This plate closes the gearbox of a leg trainer and carries one end of its four upright shafts. One is needed above and one below, 20 a year, and I want a single drawing for both.

Datum is the line of the shafts and its middle. Shafts stand at ±33 and ±99 mm, in 32 x 9 mm bearings that lie 2.5 mm under the plate's outer face. Up to 1.5 kN acts sideways on one.

Covers: at ±99, four M3 screws each on a 45 mm circle, from 0 degrees; over the middle pair, M3 at ±22.5 fore and aft of each shaft and at ±55.5 on the line.

The back wall is 37 mm behind the line: M4 screws at ±66 and ±116, reaching 10 mm in, 6 mm dowels at ±90. A sheet shroud, bent to 2 mm inside radius, lies 43 mm ahead and at ±138: M3 at ±66 in front, and on the ends 31 ahead and 25 behind.

The walls fix the plan at 80 x 276 mm. What is left to choose is thickness, and the bearing decides it: 2.5 mm of recess and 9 mm of ring need 11.5, so the plate is 12 mm. That also leaves room for M4 threads and 6 mm dowels in its edge.

It is milled from 6061-T6, with the four 31.99 mm bores cut in one setting because the gears' centre distances depend on them. They run straight through with a 0.5 mm lead-in; the covers locate the rings. At 1.5 kN a seat sees 1,500 / (32 x 9) = 5.2 MPa.

All edge holes lie at mid-thickness and the pattern is the same left and right, so the plate can be turned over for top or bottom. The M4 threads are 12 mm deep. The dowel holes are reamed through the back wall. The front corners are rounded to 2.5 mm to clear the shroud's bend.

The model, in CadQuery:

```python
"""Bearing plate. Top and bottom of the gearbox, drawn about the line of the shafts."""

import math
import cadquery as cq

GEAR_X = -377
THREAD_PITCH = {3: 0.5, 4: 0.7, 5: 0.8, 6: 1, 8: 1.25}
LEAD_IN = 0.5
DOWEL_D = 6
DOWEL_HOLE = 12
SEAT_D = 31.99
SEAT_T = 12
SEAT_SPIGOT = 2.5
COVER_RELIEF = 1.5
GEAR_COVER = (56, SEAT_SPIGOT, 45, (0, 90, 180, 270), COVER_RELIEF)
COVER_THREAD = 8
FOREARM_FRONT = -330
BOX_W = 280
BOX_FRONT = -422
BACK_T = 10
SHROUD_T = 2
SHROUD_R = 2
BOX_IN = BOX_W / 2 - SHROUD_T
BACK_IN = FOREARM_FRONT - BACK_T
BACK_SCREW_Y, BACK_THREAD = (-116, -66, 66, 116), 12
SHROUD_END_X, SHROUD_FRONT_Y = (-408, -352), (-66, 66)
MODULE = 2
TEETH = 33
GEAR_Y = [k * MODULE * TEETH for k in (-1.5, -0.5, 0.5, 1.5)]
PLATE_DOWEL_Y = (-90, 90)


def polar(d, angles):
    return [(d / 2 * math.cos(math.radians(a)), d / 2 * math.sin(math.radians(a))) for a in angles]


def cover_holes(cover):
    return polar(cover[2], cover[3])


def on(at, way):
    """The place at a point whose z points along way, level with the plate."""
    return cq.Plane(origin=at, xDir=(0, 0, 1), normal=way).location


def drill_depth(d, thread):
    return thread + 3 * THREAD_PITCH[d]


def tapped(d, thread):
    """A blind tapped hole from z = 0 down, drilled three pitches past its thread."""
    core, floor = (d - THREAD_PITCH[d]) / 2, drill_depth(d, thread)
    return (
        cq.Workplane("XZ")
        .polyline([(0, 0), (0, -floor - core / math.tan(math.radians(59))), (core, -floor), (core, -thread), (d / 2, -thread), (d / 2, 0)])
        .close()
        .revolve(360, (0, 0, 0), (0, 1, 0))
        .val()
    )


OVAL_HOLES = [(x, y) for x in (-GEAR_COVER[2] / 2, GEAR_COVER[2] / 2) for y in GEAR_Y[1:3]] + [(0, side * (GEAR_Y[2] + GEAR_COVER[2] / 2)) for side in (-1, 1)]
GEAR_COVER_HOLES = OVAL_HOLES + [(x, y + shaft) for shaft in (GEAR_Y[0], GEAR_Y[3]) for x, y in cover_holes(GEAR_COVER)]

front, rear = BOX_FRONT + SHROUD_T - GEAR_X, BACK_IN - GEAR_X
plate = (
    cq.Workplane("XY", origin=(front, 0, 0))
    .box(rear - front, 2 * BOX_IN, SEAT_T, centered=(False, True, True))
    .edges("|Z and <X")
    .fillet(SHROUD_R + 0.5)
)
for spots, d in (([(0, y) for y in GEAR_Y], SEAT_D), (GEAR_COVER_HOLES, 3)):
    plate = plate.faces(">Z").workplane(origin=(0, 0, 0)).pushPoints(spots).hole(d)
plate = plate.edges(cq.selectors.RadiusNthSelector(-1)).chamfer(LEAD_IN)

for y in BACK_SCREW_Y:
    plate = plate.cut(tapped(4, BACK_THREAD).moved(on((rear, y, 0), (1, 0, 0))))
dowels = (
    cq.Workplane("YZ", origin=(rear, 0, 0))
    .pushPoints([(y, 0) for y in PLATE_DOWEL_Y])
    .circle(DOWEL_D / 2)
    .extrude(-DOWEL_HOLE)
)
plate = plate.cut(dowels)
for place in [on((front, y, 0), (-1, 0, 0)) for y in SHROUD_FRONT_Y] + [on((x - GEAR_X, side * BOX_IN, 0), (0, side, 0)) for x in SHROUD_END_X for side in (-1, 1)]:
    plate = plate.cut(tapped(3, COVER_THREAD).moved(place))

result = plate
```
